An inductive safety switch tells the moulding machine that the picker's arm is up. The switch must not respond to the aluminium arm itself, so it needs a target of its own there, and that is this part.

Heights count along the arm from its gripper flange, widths from the arm's middle. The arm's side is flat, 40 mm wide, with two M3 threads at width -13.5, heights 245 and 464. The switch's face runs 5 mm from that side. It spans widths -44 to +2 and surely detects steel up to 4 mm away.

With the arm fully raised the middle of the switch is at height 456. As the arm goes down 800 mm the switch passes upward along it, to 1,256. It must report only over the last 25 mm or so of the rise. The arm may overrun upward by 10.5 mm. 300 a year.

A flat strip does it: 2 mm DC01 sheet, laser cut and zinc plated. Two millimetres bring the steel to 3 mm from the switch, inside its sure 4 mm and still clear for running. One millimetre would sit right at the limit.

The upper edge makes the signal. It lies at height 482, 26 mm above the switch's middle in the raised position, so the switch lets go after that much descent. Downward, the strip runs to 227, past the lower of the two M3 threads. That also covers any overrun.

It is 24 mm wide, from -19.5 to +4.5, which stays on the arm's side and reaches past the end of the switch. Two 3.4 mm holes take low button screws, whose heads pass the switch with over 1 mm to spare.

CAD program (FreeCAD, mm):

```python
"""Switch cam."""

import FreeCAD as App
import Part
from FreeCAD import Vector

CLEARANCE = {3: 3.4, 4: 4.5, 5: 5.5, 6: 6.6}
CAM_Z, CAM_Y, CAM_T, CAM_SCREWS = (227, 482), (-19.5, 4.5), 2, [(-13.5, z) for z in (245, 464)]

cam = Part.makeBox(CAM_T, CAM_Y[1] - CAM_Y[0], CAM_Z[1] - CAM_Z[0], Vector(-CAM_T, CAM_Y[0], CAM_Z[0]))
cam = cam.makeFillet(2, [e for e in cam.Edges if e.BoundBox.XLength > CAM_T / 2])
for y, z in CAM_SCREWS:
    cam = cam.cut(Part.makeCylinder(CLEARANCE[3] / 2, CAM_T, Vector(-CAM_T, y, z), Vector(1, 0, 0)))

result = cam
Part.show(result)
```
